- Job: the fingertip of a ring finger on a toy grabber hand for children of six to twelve. The twine that curls the finger ends here.
- Yearly need: 2,000.
- Datum: middle of its only hinge line, x toward the tip. The hinge is turned 4° from square and folds 90° toward the palm.
- Hinge tape, 0.2 thick, is glued over the whole back and trimmed to this part's outline. 8 mm centred on the hinge line must stay free of material.
- On the palm side, along y = 0: a guide straw from x = 7.5 to 15.5, then a lump of hot melt that holds the twine's knot, to x = 19. Both have glue feet 9 wide.
- The knot pulls 5 N toward the hinge.
- The tip meets cups, paper balls and other children, so its free end must have no sharp corners.

The knot's glue decides the length. It ends at x = 19, so I end the card at x = 21 and keep a 2 mm rim in front of it. At the hinge the card starts 4 mm past the line, to leave the tape its bend.

Children will poke each other with this end, so both front corners get a 14 mm radius. On a width of 34 mm that leaves only 6 mm of straight front edge. The tip is still about 20 mm wide at x = 19, ample for the 9 mm glue foot.

The load is small: 5 N toward the hinge, close over the sheet. Card of 0.8 mm takes it easily and gives hot melt a good surface to hold on to. A steel-rule die cuts the radii as easily as straight lines, so the rounding adds no step.

The part in build123d (millimetres):

```python
"""Ring tip link."""

import math
from typing import NamedTuple
from build123d import *

CARD = 0.8
GROOVE = 8  # a full fold strains the tape 1.8 %, and a finger's crease pushes back with 11 N mm a radian
RUN_OUT = 2.5  # of a groove, past the edges of its digit


class Digit(NamedTuple):
    root: tuple  # middle of the knuckle crease
    angle: float  # from x
    width: float
    tip_r: float
    lengths: tuple  # of its links, from crease to crease, from the knuckle out
    skews: tuple  # of its creases, from square
    trims: tuple  # off the corners of its tape's tail, little-finger side first, to lie beside its neighbours
    straws: tuple  # one on each link


DIGITS = {
    "Thumb": Digit((389, 68), 48, 40, 14, (34, 15), (28, 2), (20, 0), ("Long straw", "Tip straw")),
    "Index": Digit((412.5, 48.5), 11, 28, 10, (26, 26, 15), (-10, -6, -5), (3, 11), ("Link straw", "Link straw", "Tip straw")),
    "Middle": Digit((413, 17.5), 0, 33, 15, (28, 39, 30), (2, 2, 2), (0, 0), ("Long link straw", "Extra long straw", "Long straw")),
    "Ring": Digit((414, -17), -7, 34, 14, (28, 28, 21), (5, 4, 4), (1, 0), ("Long link straw", "Long link straw", "Short straw")),
    "Little": Digit((410, -51.5), -16, 34, 16, (23, 26, 22), (5, 3, 3), (0, 2), ("Short straw", "Link straw", "Short straw")),
}


def cos(degrees):
    return math.cos(math.radians(degrees))


def tan(degrees):
    return math.tan(math.radians(degrees))


def crease_ends(digit, k, past=0):
    """Where a line, so far past crease k, meets the digit's edges: little-finger side first, from the middle of the crease."""
    half, skew = digit.width / 2, digit.skews[k]
    return [(past / cos(skew) - y * tan(skew), y) for y in (-half, half)]


def groove_length(digit, k):
    """A groove runs out past both edges of its digit."""
    return digit.width / cos(digit.skews[k]) + 2 * RUN_OUT


def link_outline(digit, k, behind=()):
    """From crease k, with the corners behind it, to the next groove or the rounded tip."""
    length, is_tip = digit.lengths[k], k == len(digit.lengths) - 1
    near = crease_ends(digit, k)
    far = [(length, y) for _, y in near] if is_tip else [(length + x, y) for x, y in crease_ends(digit, k + 1, -GROOVE / 2)]
    with BuildSketch() as outline:
        Polygon(near[0], *far, near[1], *reversed(behind), align=None)
        if is_tip:
            fillet(outline.vertices().group_by(Axis.X)[-1], digit.tip_r)
    return outline.sketch


name = "Ring"
k = 2

digit = DIGITS[name]
outline = link_outline(digit, k)
with BuildPart() as link:
    with BuildSketch():
        add(outline)
        Rectangle(GROOVE, groove_length(digit, k), rotation=digit.skews[k], mode=Mode.SUBTRACT)
    extrude(amount=CARD)

result = link.part
```
